- This is the fixed gripping face of a plate lifting clamp; a toothed cam presses the steel plate against it.
- Force: up to 15 kN square to the face at working load, with 3.9 kN along it.
- Where: the cam presses between the pad's centre and 6 mm above it.
- Seat: a flat-bottomed bore, 16 mm across and 6 mm deep, in a block of structural steel S355, 15 mm thick. A 4.5 mm hole runs on through the block.
- The gripping face must stand 3 mm proud of the block.
- It has to bite ordinary structural steel through mill scale, outdoors, and be replaceable.
- Yearly need: 3,000.

The face must cut into plate and keep its edge, so the pad is 16MnCr5, carburised to 58 HRC over a tough core.

It is 15.96 mm across and 9 mm thick, which fills the seat and leaves 3 mm proud. The back bears on the block with 15,000/169 = 89 MPa on average, and the seat's wall takes the force along the face. At the highest bite the pad leans on the wall at its back edge, and the thrust on the block lies (15 × 6 − 3.9 × 9)/15 = 3.7 mm above centre. That raises the pressure to about 270 MPa at the back's upper edge, still below the block's yield point of 355 MPa.

The teeth are two concentric rings, 10 and 14.8 mm across, 1.15 mm deep, with 0.1 mm lands. Rings bite alike in every direction, so the pad needs no keying. The outer one reaches 7.4 mm above centre, beyond the highest bite.

An M4 cap screw only retains it. Its head is 4 mm high in a sink 5.5 mm deep, so it stays below the tooth roots when the plate is bitten. The pad is turned, sink and rings included, and it is ground to its seat after hardening.

The model, in CadQuery:

```python
"""Pad."""

import cadquery as cq

PAD_D = 16
PAD_T = 9
PAD_PLAY = 0.04
PAD_CHAMFER = 0.3
RING_R, RING_PITCH, RING_LAND = 6.2, 2.4, 0.1  # the groove between the pad's two ring teeth
SCREW_CLEAR, SINK_D, SINK_DEPTH, SINK_R = 4.5, 8, 5.5, 0.5  # the head stays clear of the plate when the teeth bite

flank, rim = (RING_PITCH - RING_LAND) / 2, (PAD_D - PAD_PLAY) / 2
top = cq.Workplane("XY", origin=(0, 0, PAD_T))

pad = cq.Workplane("XY").circle(rim).extrude(PAD_T).faces("<Z").edges().chamfer(PAD_CHAMFER)

for r in (RING_R - RING_PITCH, RING_R, RING_R + RING_PITCH):
    groove = (
        cq.Workplane("XZ", origin=(0, 0, PAD_T))
        .polyline([(r - flank, 0), (r, -flank), (r + flank, 0)])
        .close()
        .revolve(360, (0, 0, 0), (0, 1, 0))
    )
    pad = pad.cut(groove)

pad = pad.copyWorkplane(top).cboreHole(SCREW_CLEAR, SINK_D, SINK_DEPTH)
pad = (
    pad.edges("%CIRCLE")
    .filter(lambda edge: abs(edge.Center().z - (PAD_T - SINK_DEPTH)) < 1e-4)
    .sort(lambda edge: edge.Length())[-1]
    .fillet(SINK_R)
)

result = pad
```
